Two bearers run front to back under the heated chamber of a vacuum oven and take its weight to the casters. All lengths are measured back from the cabinet's front face. A caster seat, 100 square, lies under the bearer from 12 to 112, and a cross member's front face closes the rear end at 798. A lighter cross tube meets the inner side from 12 to 37. The seat's top is height 0. Insulating pads, 40 square, sit at height 40, centred at 175.5 and 595.5; an M8 bolt comes down through each and needs a blind rivet nut with an 11 mm body. Each pad brings down 1.0 kN with the chamber full; allow 1.5 kN for rolling over a sill. Insulation hangs beside the bearer, 34 mm from its centreline. The place is dry and warm. 300 are needed a year.

Seat and pads fix a height of 40, and the pads want a flat top nearly as wide as themselves. Square tube 40 × 40 × 2 in S235 gives both, and its side stays 14 mm clear of the insulation. It is sawn to 786 mm, from 12 to 798, with square ends for welding.

The worst bending is at the rear pad. With 1.5 kN on each pad and supports at the caster and the rear member, it is about 286 N·m. The 11 mm hole weakens the top wall just there, which leaves about 6.1 cm⁴, so the stress is near 100 MPa. That is under half the yield of 235 MPa, so 2 mm of wall is enough.

The two holes go through the top wall only. The rivet nuts grip that wall, and the underside stays whole.

The part in build123d (millimetres):

```python
"""Base bearer. x runs back from the cabinet's front face; z = 0 is the tube's middle, 20 above the caster seat's top."""

from build123d import *

UP = Vector(0, 0, 1)
T = 1.5  # sheets that carry
DEPTH = 880
CASTER_IN = 62
BOX = 40
BOX_WALL = 2
BEARER_Y = (12, DEPTH - CASTER_IN - BOX / 2)
RIVET_NUT_HOLE = 11
ROOM_D = 762
BACK_T = 4
BREAK_T = 8
FLANGE_T = 6
FLANGE_BACK = T + BREAK_T + FLANGE_T
LIP_DEEP = 20
MOUTH_Y = T + BREAK_T - LIP_DEEP
BACK_Y = MOUTH_Y + ROOM_D + BACK_T
HOOP_W = 100
WALL_Y = (FLANGE_BACK + BACK_Y) / 2
HOOP_PITCH = (BACK_Y - FLANGE_BACK + HOOP_W) / 4
BACK_PITCH = 250
HOOPS, BACK_RIBS = ([pitch * k for k in (-1, 0, 1)] for pitch in (HOOP_PITCH, BACK_PITCH))
FOOT_Y = [WALL_Y + HOOPS[0], WALL_Y + HOOPS[-1]]


def at(point, z=UP, x=None):
    """A place, by its origin and the ways of its z and x."""
    return Plane(point, x_dir=x, z_dir=z).location


def rods(d, starts, way, length, mode=Mode.ADD):
    with Locations(*[at(p, way) for p in starts]):
        Cylinder(d / 2, length, align=(Align.CENTER, Align.CENTER, Align.MIN), mode=mode)


def holes(d, starts, way, depth):
    rods(d, starts, way, depth, Mode.SUBTRACT)


def prism(plane, face, span, mode=Mode.ADD):
    """Extrudes a face drawn in a main plane between two values of the third coordinate, or by a width about zero."""
    start, end = span if isinstance(span, tuple) else (-span / 2, span / 2)
    way = Vector(*map(abs, plane.z_dir))
    extrude(Pos(way * start) * (plane * face), end - start, dir=way, mode=mode)


def box_tube(span, wide=BOX, high=BOX):
    with BuildSketch() as section:
        RectangleRounded(wide, high, 2 * BOX_WALL)
        RectangleRounded(wide - 2 * BOX_WALL, high - 2 * BOX_WALL, BOX_WALL, mode=Mode.SUBTRACT)
    prism(Plane.YZ, section.sketch, span)


with BuildPart() as bearer:
    box_tube(BEARER_Y)
    holes(RIVET_NUT_HOLE, [(y, 0, 0) for y in FOOT_Y], UP, BOX)

result = bearer.part
```
